This link is half of a left-right pair in a robot's shelf lift. It hinges on two parallel 16 mm pins, 90 mm apart. At the lower pin it straddles a block 20 mm thick; at the upper one it enters a 20.4 mm slot in the next link and turns on a bush 18 mm outside and 20 mm long.

A steel tube, 25 mm outside and parallel to the pins, joins it rigidly to its twin, so that a load to one side cannot tilt the lift. The tube meets the link's inner face 38 mm from the lower pin, on the line between the pins. Pin heads and a neighbouring bar leave 41 mm of width. The link carries 2.4 kN lengthwise, and the tube about 50 N m. The two links' hinges must line up; 800 links a year.

The link is milled from S235 bar, which welds well to the tube. It is 40 mm wide and 26 mm high, with a fork at the lower end and a 20 mm tongue at the upper.

The fork's slot is 20.4 mm wide, runs 26 mm past the pin's centre, is flared at its tips, and leaves two cheeks of 9.8 mm. The weakest section is the tongue's eye: 20 × (26 − 18) = 160 mm², which sees 15 MPa at 2.4 kN.

The tube needs more land than a 26 mm bar offers, so the link swells to a 36 mm boss there. The tube stands in a seat 3 mm deep, with 4.9 mm of face round it for a fillet weld of 4 mm.

Welding would pull finished hinges out of line. Fork, tongue and eyes are therefore cut after the pair is joined, and both links share one alignment.

The model, in build123d:

```python
"""Rear lower link."""

from build123d import *

LINK_L = 90
LINK_W = 40
LINK_H = 26
TONGUE = 20
FORK_PLAY = 0.4
FORK_DEPTH = 26
PIN_D = 16
BUSH_D = 18
TUBE_D = 25
TUBE_AT = 38
TUBE_BOSS, TUBE_SEAT, TUBE_PLAY = 36, 3, 0.2  # each end stands in a seat, with land round it for a fillet of 4
SUB = Mode.SUBTRACT
SIDES = (1, -1)
FRONT_VIEW = Plane.XZ


def shape(points, radius=0):
    """A polygon; a point's third number, or else radius, rounds that corner."""
    with BuildSketch() as s:
        with BuildLine():
            Polyline(*[p[:2] for p in points], close=True)
        make_face()
        for p in points:
            if r := p[2] if len(p) > 2 else radius:
                fillet(s.vertices().sort_by_distance((p[0], p[1], 0))[0], r)
    face = s.sketch.face()
    return Sketch([face if face.normal_at().Z > 0 else -face])


def block(x0, x1, y0, y1, z0, z1, mode=Mode.ADD):
    with Locations(((x0 + x1) / 2, (y0 + y1) / 2, (z0 + z1) / 2)):
        Box(abs(x1 - x0), abs(y1 - y0), abs(z1 - z0), mode=mode)


def prism(sketch, z0, z1, on=Plane.XY, mode=Mode.ADD, taper=0):
    """A sketch, extruded from z0 to z1 along the plane's normal; a taper narrows it toward z1."""
    faces = [on.offset(z0) * (f if z1 > z0 else -f) for f in sketch.faces()]
    extrude(faces, abs(z1 - z0), taper=taper, mode=mode)


def rod(d, z0, z1, at=((0, 0),), on=Plane.XY, mode=Mode.ADD):
    with Locations(*[on.location * Pos(x, y, (z0 + z1) / 2) for x, y in at]):
        Cylinder(d / 2, abs(z1 - z0), mode=mode)


def bore(d, z0, z1, at=((0, 0),), on=Plane.XY):
    rod(d, z0, z1, at, on, SUB)


def countersink(mouth, d, z, at=((0, 0),), on=Plane.XY, way=1):
    """90 degree seats or lead-ins in a face at z that looks along way."""
    depth = (mouth - d) / 2
    with Locations(*[on.location * Pos(x, y, z - way * depth / 2) * Rot(90 - 90 * way, 0, 0) for x, y in at]):
        Cone(d / 2, mouth / 2, depth, mode=SUB)


def fit_bore(d, z0, z1, at=((0, 0),), on=Plane.XY):
    """A reamed or bored seat, with a lead-in at z1."""
    bore(d, z0, z1, at, on)
    countersink(d + 1, d, z1, at, on, 1 if z1 > z0 else -1)


FORK_R = 5.5
LEAD_IN = 1


def fork_slot(x, way):
    """It flares at the tips of the fork whose pin lies at x."""
    slot, tip = (TONGUE + FORK_PLAY) / 2, LINK_H / 2
    side = [(-2 * LINK_H, slot + LEAD_IN), (-tip, slot + LEAD_IN), (2 * LEAD_IN - tip, slot), (FORK_DEPTH, slot, FORK_R)]
    return shape([(x + way * u, s * v, *r) for s in SIDES for u, v, *r in side[::s]])


def link_outline(boss):
    with BuildSketch() as s:
        SlotCenterPoint((LINK_L / 2, 0), (0, 0), LINK_H)
        if boss:
            with Locations((boss, 0)):
                Circle(TUBE_BOSS / 2)
            fillet([v for v in s.vertices() if abs(v.X - boss) < TUBE_BOSS / 2 and abs(abs(v.Y) - LINK_H / 2) < 0.01], 9)
    return s.sketch


def tongue_flank(side):
    """What the mill takes from one side of a rear link's tongue."""
    shoulder = LINK_L - FORK_DEPTH
    return shape([(shoulder, side * TONGUE / 2, FORK_R), (2 * LINK_L, side * TONGUE / 2), (2 * LINK_L, side * LINK_W), (shoulder, side * LINK_W)])


tongue = True
boss = TUBE_AT

with BuildPart() as p:
    prism(link_outline(boss), -LINK_W / 2, LINK_W / 2)
    for x, way in [(0, 1)] if tongue else [(0, 1), (LINK_L, -1)]:
        prism(fork_slot(x, way), -LINK_H, LINK_H, FRONT_VIEW, SUB)
        fit_bore(PIN_D, -LINK_W / 2, LINK_W / 2, [(x, 0)])
        countersink(PIN_D + 1, PIN_D, -LINK_W / 2, [(x, 0)], way=-1)
    if tongue:
        for s in SIDES:
            if boss:
                prism(tongue_flank(s), -LINK_H, LINK_H, FRONT_VIEW, SUB)
            else:
                block(LINK_L - FORK_DEPTH, 2 * LINK_L, -LINK_H, LINK_H, s * TONGUE / 2, s * LINK_W, SUB)
        fit_bore(BUSH_D, -TONGUE / 2, TONGUE / 2, [(LINK_L, 0)])
        if not boss:
            countersink(BUSH_D + 1, BUSH_D, -TONGUE / 2, [(LINK_L, 0)], way=-1)
    if boss:
        fit_bore(TUBE_D + TUBE_PLAY, TUBE_SEAT - LINK_W / 2, -LINK_W / 2, [(boss, 0)])

result = p.part
```
